- This part holds a cable guide tube down on the turning table of a robot.
- The table is flat painted iron with two M8 threads 230 mm apart. Past one thread the flat ends about 9 mm from its centre, at an edge 28 degrees off square to the threads' line.
- The guide is a steel tube, 80 mm outside, 3 mm wall and 200 mm long. It lies centrally between the threads, parallel to their line. A rubber bush stands out 3 mm from each end.
- A 48 mm cable bundle slides through the tube and drags on it with up to 200 N in any direction.
- Indoors, wood dust.
- Tube and foot come off together when the harness is changed.
- Needed: 300 a year.

A flat strip is enough: the tube lies on it and is welded along the line where they touch. S235 welds readily to the steel tube, and the strip is laser-cut from 4 mm sheet and painted after welding.

It is 256 mm long, with 9 mm holes 230 mm apart. The M8 heads are 13 mm wide, so they stand 5.5 mm clear of the bushes and can be driven straight down past the tube's ends while the bundle is out.

The width of 44 mm resists tipping. A side pull of 200 N at the tube's axis, 44 mm above the table, makes 8.8 N m. Over the 22 mm from screw line to edge that is 400 N, shared by two M8 screws. One corner of the strip overhangs the table's slanting edge, but that long side still rests on about 230 mm of flat iron. When the bundle lifts, each end bends over the 15 mm from tube to screw: 100 N there raises about 13 MPa.

The part in build123d (millimetres):

```python
"""Guide foot."""

import functools
import math
from typing import NamedTuple
from build123d import *

TAP_DRILL = {3: 2.5, 4: 3.3, 5: 4.2, 6: 5, 8: 6.8, 10: 8.5, 12: 10.2, 16: 14, 20: 17.5}
CLEAR = {3: 3.4, 4: 4.5, 5: 5.5, 6: 6.6, 8: 9, 10: 11, 12: 13.5, 16: 17.5, 20: 22}


def pair(*points):
    """The points and their mirror images across the second coordinate's axis."""
    return [(side * a, b) for a, b in points for side in (1, -1)]


class Plate(NamedTuple):
    """A flat piece: thickness, corners (x, y, radius) anticlockwise, holes (diameter, points), windows."""
    t: float
    corners: tuple
    holes: tuple = ()
    windows: tuple = ()


def box_corners(x0, x1, y0, y1, r=0):
    return ((x0, y0, r), (x1, y0, r), (x1, y1, r), (x0, y1, r))


GUIDE_SCREWS = pair((115, 0))
GUIDE_FOOT = Plate(4, box_corners(-128, 128, -22, 22, 6), ((CLEAR[8], GUIDE_SCREWS),))
WAYS = {sign + name: Vector(*(value * (name == other) for other in "XYZ")) for name in "XYZ" for sign, value in (("+", 1), ("-", -1))}
SKETCH = {"X": (Plane.YZ, 1), "Y": (Plane.XZ, -1), "Z": (Plane.XY, 1)}


def seat(way, level, point=(0, 0)):
    """A place whose Z points that way, at that level of the axis; point gives the other two coordinates."""
    origin = list(point)
    origin.insert("XYZ".index(way[1]), level)
    return Plane(origin, x_dir=WAYS["+Y" if way[1] == "X" else "+X"], z_dir=WAYS[way]).location


def across(axis, level):
    """The sketch plane square to an axis, in the other two coordinates."""
    plane, sign = SKETCH[axis]
    return plane.offset(sign * level)


def circles_of(corners):
    """The circles that round the corners (x, y, radius) of an anticlockwise polygon; hollow corners get a negative radius."""
    circles = []
    for before, (x, y, r), after in zip(corners[-1:] + corners[:-1], corners, corners[1:] + corners[:1]):
        a, b = (Vector(p[0] - x, p[1] - y).normalized() for p in (before, after))
        centre = Vector(x, y) + (a + b).normalized() * (abs(r) / math.sin(math.radians(a.get_angle(b)) / 2))
        circles.append((centre.X, centre.Y, math.copysign(r, b.cross(a).Z)))
    return tuple(circles)


def belt(circles, inset=0.0):
    """The face inside a belt that runs anticlockwise round the circles (x, y, radius)."""
    circles = [(Vector(x, y), r - inset) for x, y, r in circles]
    spans = []
    for (a, ra), (b, rb) in zip(circles, circles[1:] + circles[:1]):
        out = (b - a).normalized().rotate(Axis.Z, -math.degrees(math.acos((ra - rb) / (b - a).length)))
        spans.append((a + out * ra, b + out * rb))
    edges = []
    for (_, r), (p, q), (s, t) in zip(circles, spans[-1:] + spans[:-1], spans):
        edges += [Edge.make_tangent_arc(q, q - p, s)] * bool(r) if (s - q).length > 1e-6 else []
        edges.append(Edge.make_line(s, t))
    return Face(Wire(edges))


def outline(corners):
    return belt(circles_of(tuple(corners)))


def prism(circles, axis, start, end, draft=0.0, edge=0.0, foot=0.0):
    """A belt outline carried along an axis, leaning in by the draft toward its end, with rounded edges at the end and the foot."""
    with BuildPart() as part:
        sections = [across(axis, level) * belt(circles, inset) for level, inset in ((start, 0), (end, abs(end - start) * math.tan(math.radians(draft))))]
        if draft:
            loft(sections, ruled=True)
        else:
            extrude(sections[0], amount=abs(end - start), dir=WAYS["+" + axis] * (end - start))
        for level, radius in ((end, edge), (start, foot)):
            if radius:
                fillet(part.edges().filter_by(lambda e: all(abs((e @ t).dot(WAYS["+" + axis]) - level) < 1e-4 for t in (0, 0.5, 1))), radius)
    return part.part


def block(corners, *where, **how):
    return prism(circles_of(tuple(corners)), *where, **how)


@functools.cache
def revolved(section):
    """A solid about Z from its half section: corners (r, z) or (r, z, radius), anticlockwise."""
    with BuildPart() as part:
        with BuildSketch(Plane.XZ):
            add(outline([(*p, 0)[:3] for p in section]))
        revolve(axis=Axis.Z)
    return part.part


def cutter(cut):
    """The room that a machined feature leaves, from its mouth down along -Z."""
    r, depth = cut.d / 2, cut.depth
    if cut.kind == "face":
        return revolved(((0, 0), (r, 0), (r, depth + 1), (0, depth + 1)))
    if cut.kind == "plane":
        return block(box_corners(-r, r, -r, r), "Z", 0, depth + 1)
    if cut.kind == "bore" and cut.lead:
        return revolved(((0, -depth), (r, -depth), (r, -cut.lead[1]), (r + cut.lead[0], 0), (0, 0)))
    if cut.kind in ("tap", "ream"):
        core, floor = (TAP_DRILL[cut.d] / 2, -depth - cut.past) if cut.kind == "tap" else (r - 0.1, -depth - 1)
        return revolved(((0, floor), (core, floor), (core, -depth), (r, -depth), (r, 0), (0, 0)))
    return revolved(((0, -depth), (r, -depth), (r, 0), (0, 0)))


def machine(cuts):
    """Takes the features off the piece that is being built."""
    for cut in cuts:
        add([seat(cut.way, cut.level, point) * cutter(cut) for point in cut.points], mode=Mode.SUBTRACT)


def flat_face(plate):
    with BuildSketch() as sketch:
        add(outline(plate.corners))
        for d, points in plate.holes:
            with Locations(*points):
                Circle(d / 2, mode=Mode.SUBTRACT)
        for window in plate.windows:
            add(outline(window), mode=Mode.SUBTRACT)
    return sketch.sketch


plate = GUIDE_FOOT
cuts = ()

with BuildPart() as part:
    extrude(flat_face(plate), amount=plate.t)
    machine(cuts)

result = part.part
```
